A small holder, please, for the moving end of the cable chain on a slide stainer's travelling column.

It goes on the column's carriage plate, which is 8 mm thick. Measure from the plate's front face (y backwards), its bottom edge (z up) and the column's middle (x to the right).

- The plate has M3 threads in its front face at x = −26 and −13, z = 13.
- The chain's end link is 30 mm long in x and 21 mm wide. It hangs with its top at z = −5.5, centred at x = 0, y = 7. Two M3 screws come up through it at x = ±7.
- A belt clamp stands in front of the plate from x = 8 to 30, upwards from z = −2.

Chain and leads pull with no more than 5 N in any direction. Dry, enclosed, 200 a year.

With 5 N to carry, thin sheet is enough: 1.5 mm galvanised steel, laser-cut and bent once. The zinc is already on, so nothing is coated afterwards.

One leg lies on the plate's front face and the other runs back beneath the plate, 19 mm deep, to the link's rear edge. The lower leg's underside is at z = −5.5, where the link wants it. That leaves 4 mm under the plate, enough for two pressed-in M3 nuts 1.5 mm high, so nobody has to hold a loose nut in the gap.

The lower leg is 47 mm wide and ends with the link at x = 15. The upright leg stops at x = −2, because the belt clamp starts at x = 8. The cut takes the bend there too, 3.5 mm deep from the front. The 30 mm of bend that remain carry 5 N at some 18 mm, less than 10 MPa.

CAD program (CadQuery, mm):

```python
"""Chain hanger.

Drawn where it sits in the stainer: the plate's front face is at y = 338 and its bottom edge at z = 145.
Take these off to get the brief's y and z; x is the same.
"""

import cadquery as cq

SIDES = (-1, 1)
CLEAR = {3: 3.4, 4: 4.5, 5: 5.5, 6: 6.6}  # ISO 273 clearance holes
CLINCH = {3: (4.2, 6.3, 1.5), 4: (5.4, 7.9, 2), 5: (6.4, 8.7, 2)}  # self-clinching nuts: sheet hole, body, height
SKIN = 1.5
BEAM_Z = (174, 244)
SEAT_Y = 310
X_BLOCK = (50, 42, 28)
CHAIN_Y = 345
CHAIN_Z = 77
CHAIN_R = 28
LINK = (30, 21, 13)
LINK_BOLTS = 14
SPINE_Y = (SEAT_Y + X_BLOCK[2], 346)
SPINE_Z = (145, 490)

LINK_HOLES = [(s * LINK_BOLTS / 2, 0) for s in SIDES]
HANGER_SCREWS = [(x, SPINE_Z[0] + 13) for x in (-26, -13)]

y, z = SPINE_Y[0] - SKIN, CHAIN_Z + 2 * CHAIN_R + LINK[2] / 2
top, back = SPINE_Z[0] + 19, CHAIN_Y + LINK[1] / 2
xs = (-32, LINK[0] / 2)

# folded sheet, with an inner bend radius of SKIN
part = (
    cq.Workplane("YZ", origin=(xs[0], 0, 0))
    .moveTo(y, top)
    .lineTo(y, z + 2 * SKIN)
    .tangentArcPoint((2 * SKIN, -2 * SKIN))
    .lineTo(back, z)
    .lineTo(back, z + SKIN)
    .lineTo(y + 2 * SKIN, z + SKIN)
    .tangentArcPoint((-SKIN, SKIN))
    .lineTo(y + SKIN, top)
    .close()
    .extrude(xs[1] - xs[0])
)

# room for the belt's jaw
jaw = cq.Workplane("XY", origin=(-2, y, z)).box(
    LINK[0] + 2, 2 * SKIN + 0.5, BEAM_Z[0] - z, centered=False
)

hanger_holes = (
    cq.Workplane("XZ", origin=(0, y, 0))
    .pushPoints(HANGER_SCREWS)
    .circle(CLEAR[3] / 2)
    .extrude(-SKIN)
)

nut_holes = (
    cq.Workplane("XY", origin=(0, CHAIN_Y, z))
    .pushPoints(LINK_HOLES)
    .circle(CLINCH[3][0] / 2)
    .extrude(SKIN)
)

result = part.cut(jaw).cut(hanger_holes).cut(nut_holes)
```
